A printed nylon propeller has to be driven by a steel shaft with 22 N m at peak, and nylon can't hold the key. Please design the piece between them.

Measure aft from the shaft's shoulder, which is 22 mm in diameter with a 0.6 mm chamfer on its edge, and pushes back against a thrust of about 330 N from a standstill. The shaft's seat is 16 mm in diameter and 43.5 mm long. Its 5 mm key is 32 mm long, centred at 23 mm, and stands 2 mm proud. A washer of 30 mm diameter and an M12 nut follow; they must clamp your part, not the end of the seat.

The propeller has a 40.4 mm bore, a recess of 90.6 mm diameter in front, and three M6 screws from aft on a 33 mm radius. Sea water. Twelve a year.

At the key, 22 N m becomes 22/0.008 = 2,750 N on about 27 x 2 mm of flank: 51 MPa, more than printed nylon stands, but easy for 316. At the three screws, 33 mm out, it is only 222 N each. So the hub is a sleeve for the key with a flange for the nylon.

Both are turned from one bar. The sleeve is 40 mm in diameter and 45 mm long, 1.5 mm longer than the seat, so the nut clamps it against the shoulder. Its keyway clears the key's top by 0.3 mm and leaves 9.7 mm of wall.

The flange, 90 mm in diameter, lies at the front, where thrust ahead presses the propeller against it. Its 12 mm of thickness is all thread for the M6 screws. The front bore has just a 0.3 mm chamfer, to save area on the narrow shoulder.

The model, in CadQuery:

```python
"""Drive hub. Z points forward, and the shaft's shoulder lies at z = -157."""

import cadquery as cq

BLADES = 3
HUB_AFT = -155

DRIVE_FRONT = HUB_AFT - 2
DRIVE_AFT = HUB_AFT - 47
DRIVE_R = 8  # leaves the hub 113 mm2 of contact with the shaft's shoulder
SHAFT_KEY = (5, 32)
SHAFT_KEYWAY = DRIVE_R + 2.3

flange = (
    cq.Workplane("XY", origin=(0, 0, DRIVE_FRONT - 12))
    .circle(45)
    .extrude(12)
    .edges("%CIRCLE")
    .chamfer(0.5)
)

hub = (
    cq.Workplane("XY", origin=(0, 0, DRIVE_AFT))
    .circle(20)
    .extrude(DRIVE_FRONT - DRIVE_AFT)
    .faces("<Z")
    .edges()
    .chamfer(1)
    .union(flange)
)

# Shaft bore
hub = hub.faces(">Z").workplane(origin=(0, 0, 0)).hole(2 * DRIVE_R)
hub = hub.faces("<Z").edges(cq.selectors.RadiusNthSelector(0)).chamfer(0.5)
hub = hub.faces(">Z").edges(cq.selectors.RadiusNthSelector(0)).chamfer(0.3)

# Keyway
keyway = cq.Workplane("XY", origin=(0, 0, DRIVE_AFT)).box(
    SHAFT_KEYWAY, SHAFT_KEY[0], DRIVE_FRONT - DRIVE_AFT, centered=(False, True, False)
)
hub = hub.cut(keyway)

# M6 screw holes, at the thread's full diameter
hub = (
    hub.faces(">Z")
    .workplane(origin=(0, 0, 0))
    .polarArray(33, 30, 360, BLADES)
    .hole(6)
)

result = hub
```
